Design the gear that carries motion from a small pinion to the large gear of a sample turntable.

- Pinion: 18 teeth, module 1, brass. Turntable gear: 180 teeth, module 1, aluminium, 8 mm wide. Their axes are 206.2 mm apart.
- Each centre distance is to be 0.1 mm over nominal.
- The gear runs on a fixed stainless stud of 5.96 mm, with 17.3 mm between its shoulder and its clip. The stud may be placed where the gear needs it. The toothed faces start at the clip end.
- Turntable torque is 0.3 N m at most. It moves 9° once a minute, eight hours a day.
- There is no lubrication service, and the laboratory wants it quiet.
- 150 are needed each year.

An idler doesn't change the ratio, so its size only has to bridge the gap. Between the pitch circles lie 206.2 - 9 - 90 = 107.2 mm, so 107 teeth would only just reach, in a straight line. With 110, the stud sits about 16 mm off the line between the axes.

The tooth load is 0.3 N m over 90 mm, or 3.3 N. Strength is no issue; dry running and noise are. Acetal runs unlubricated against brass and aluminium, and its own bore serves as the bearing, with no bush to buy.

The teeth are 8 mm wide, as on the turntable gear. A 16 mm hub lengthens the 6 mm bore to 17 mm, which keeps a 112 mm disc from wobbling and leaves 0.3 mm end play. The blank is turned and the teeth hobbed, thinned by 0.1 mm for backlash. A mould would not pay at 150 a year.

The part in CadQuery (millimetres):

```python
"""Idler gear."""

import math
import cadquery as cq

GEAR_W = 8
IDLER_TEETH = 110


def polar(r, angle):
    return r * math.cos(math.radians(angle)), r * math.sin(math.radians(angle))


def teeth(module, count):
    """Involute teeth of 20 degrees with a backlash of a tenth of the module, one on +x."""
    pitch = module * count / 2
    base, root, tip = pitch * math.cos(math.radians(20)), pitch - 1.25 * module, pitch + module
    involute = lambda r: math.tan(a := math.acos(min(base / r, 1))) - a
    half = lambda r: math.degrees((math.pi / 2 - 0.1) / count + involute(pitch) - involute(r))
    radii = (root, pitch, tip)
    profile = cq.Workplane("XY").moveTo(*polar(root, -half(root)))
    for k in range(count):
        a = k * 360 / count
        up, down = ([polar(r, a + side * half(r)) for r in radii] for side in (-1, 1))
        if k:
            profile = profile.lineTo(*up[0])
        profile = profile.threePointArc(up[1], up[2]).lineTo(*down[2]).threePointArc(down[1], down[0])
    return profile.close()


def spur_gear(module, count, width, hub, hub_length, bore):
    top = width + hub_length
    boss = (
        cq.Workplane("XZ")
        .polyline([
            (bore / 2 + 0.3, 0),
            (hub / 2, 0),
            (hub / 2, top - 0.3),
            (hub / 2 - 0.3, top),
            (bore / 2 + 0.3, top),
            (bore / 2, top - 0.3),
            (bore / 2, 0.3),
        ])
        .close()
        .revolve(360, (0, 0, 0), (0, 1, 0))
    )
    rim = teeth(module, count).extrude(width).cut(cq.Workplane("XY").circle((bore + 1) / 2).extrude(width))
    return rim.union(boss)


result = spur_gear(1, IDLER_TEETH, GEAR_W, 16, 9, 6)
```
